A robot pays out its control cable through a steep, close-wound spring, and the cable leaves at the top, bending over the edge in any direction. Design the eye for that end.

The spring is stainless, 20 mm outside and 15 mm inside, of 2.5 mm wire. The cable is 7 mm thick with a soft polyurethane jacket. It runs both ways at up to 0.5 m/s and pulls with up to 50 N. The eye must stay in the spring without loose parts, and the jacket must never touch the cut end of the wire.

It is used outdoors from -10 to 40 °C, with wet and sandy cable. Quantity: 20 a year.

The cable's jacket is soft and slides here under load, so the eye is acetal: smooth, hard-wearing and unaffected by water. For 20 a year it is turned from bar.

A spigot of 15.3 mm, 10 mm long, goes into the 15 mm spring. The coils are screwed on and cut their own thread in the plastic. Four turns of wire then hold the eye with no glue or screw, but only where the spigot is larger than the spring's bore. The diameter of a wound spring commonly varies by 0.2 mm either way, so a spigot just 0.1 mm over the nominal bore would be loose in a wide spring. The spring's bore is therefore measured first, and the spigot turned 0.3 mm larger than that; 15.3 mm suits a bore of just 15 mm.

Above it a collar of 21 mm covers the spring's end face and the cut end of the wire. It is 4 mm high, with its outer edge rounded by 1.4 mm.

The bore is 10 mm, which leaves the cable 1.5 mm all round, enough for sand to fall through. Its upper edge, where the cable bends, has a 4 mm radius. The lower edge has 2 mm, so that the cable doesn't catch when it is paid out.

Chamfers wouldn't spare the jacket: they leave corners, and the cable would be dragged over them with up to 50 N. So both edges on top of the collar are radii, 4 mm into the bore and 1.4 mm outside. Of the rim's width of 5.5 mm they leave a flat of 0.1 mm, which runs smoothly into both, so the cable meets no corner there whichever way it bends. The bore's lower edge is a radius too: when the spring bends, the pull lays the cable against it.

The part in build123d (millimetres):

```python
"""Guide tip."""

from build123d import *

LEAD_IN = 0.5
SPRING_BORE = 15  # nominal: measure the spring, and enter its bore here
SPIGOT_R = (SPRING_BORE + 0.3) / 2  # the coils cut their thread in it


def outline(*corners):
    """A polygon; a third number rounds that corner."""
    with BuildSketch() as sketch:
        Polygon(*[c[:2] for c in corners], align=None)
        for c in corners:
            if len(c) > 2:
                fillet(sketch.vertices().sort_by_distance((*c[:2], 0))[0], c[2])
    return sketch.sketch


with BuildPart() as tip:
    # Half the section, as (radius, z); the cable slides on its rounded corners
    section = outline((5, -10, 2), (SPIGOT_R - LEAD_IN, -10), (SPIGOT_R, LEAD_IN - 10), (SPIGOT_R, 0), (10.5, 0), (10.5, 4, 1.4), (5, 4, 4))
    revolve(section.moved(Plane.XZ.location), Axis.Z)

result = tip.part
```
